Oil for an air-line lubricator climbs from the bowl through a nylon tube. This part joins the tube to the body above and houses the check valve that keeps the tube full when the air stops. Heights are from the face of the body's 12 mm boss, which looks down.
- Fit the boss's M8×1 thread, 9.2 mm deep. The hole ends in a flat roof at 11 mm, where the oil way continues, 3.5 mm wide and 1.5 mm off the thread's axis.
- Hold a hanging tube, 6 mm outside, 4 mm inside and 134 mm long.
- Guide a loose 4 mm steel ball that shuts downward under its own weight, lifts about 2 mm and cannot escape.
- Let no air in: only some 20 mbar lifts the oil.
- ISO VG 32 oil, 0 to 80 °C.
- Make 8,000 a year.

Thread, ball seat and hose barb share one axis, so the nipple is turned from brass bar. Using 10 mm hexagon stock gives the spanner flats without milling, and the hexagon's face stops on the boss.

From the top, a 4.6 mm bore holds the ball with 0.3 mm to spare a side. A 2.2 mm hole runs on through the barb, and the ball shuts on its edge. The nipple ends at 10 mm, 1 mm below the roof. The ball can rise until it meets the roof, about 2 mm, but a 4 mm ball cannot leave through a 1 mm gap. Nor can it enter the 3.5 mm oil way, or shut it: the way is 1.5 mm off the axis, and the ball has only 0.3 mm of play. The roof does the caging, and no extra part is needed.

The barb is 4.32 mm across and stretches the tube's bore by 8%. Behind it the neck drops to 4.08 mm, so the tube closes in and grips. With so little suction, a leak would draw air instead of oil, so the M8×1 thread goes in with sealant.

CAD program (FreeCAD, mm):

```python
"""Oil nipple."""

import FreeCAD as App
import Part
from FreeCAD import Vector
from math import cos, radians, sin, tan


def turned(profile):
    """Revolves a profile of (radius, height)."""
    points = [Vector(r, 0, z) for r, z in profile]
    section = Part.Face(Part.makePolygon(points + points[:1]))
    return section.revolve(Vector(0, 0, 0), Vector(0, 0, 1), 360)


def solid(profile):
    """A profile closed along its axis."""
    return [(0, profile[0][1]), *profile, (0, profile[-1][1])]


def drill(top, d, depth):
    """A drilled hole, down from a height, with its point below the depth."""
    point = d / 2 / tan(radians(59))
    return turned([(0, top), (d / 2, top), (d / 2, top - depth), (0, top - depth - point)])


def ring(r0, r1, z0, z1):
    return turned([(r0, z0), (r1, z0), (r1, z1), (r0, z1)])


def hexagon(flats, z0, z1):
    r = flats / 2 / cos(radians(30))
    corners = [Vector(r * cos(radians(a)), r * sin(radians(a)), z0) for a in range(0, 360, 60)]
    outline = Part.makePolygon(corners + corners[:1])
    return Part.Face(outline).extrude(Vector(0, 0, z1 - z0))


NIPPLE_HEX, NIPPLE_L, NIPPLE_THREAD = 10, 10, 7.5
NIPPLE_HIGH = [(3.2, NIPPLE_L), (3.2, NIPPLE_THREAD), (4, NIPPLE_THREAD - 0.8), (4, 0)]  # M8 x 1
NIPPLE_LOW = [(1.8, -10), (2.16, -7.5), (2.16, -3)]  # a barb, which stretches the nylon tube by 8%
NIPPLE_RELIEF, BARB_NECK = (3.3, 0, 1.5), (2.04, -7.2, -3)
NIPPLE_WAY = [(4.6, 4), (2.2, 20.5)]  # the ball's cage and seat

nipple = turned(solid(NIPPLE_HIGH + NIPPLE_LOW[::-1]))
for groove in (NIPPLE_RELIEF, BARB_NECK):
    nipple = nipple.cut(ring(20, *groove))
nipple = nipple.fuse(hexagon(NIPPLE_HEX, -3, 0)).removeSplitter()
for d, depth in NIPPLE_WAY:
    nipple = nipple.cut(drill(NIPPLE_L, d, depth))

result = nipple.removeSplitter()
Part.show(result)
```
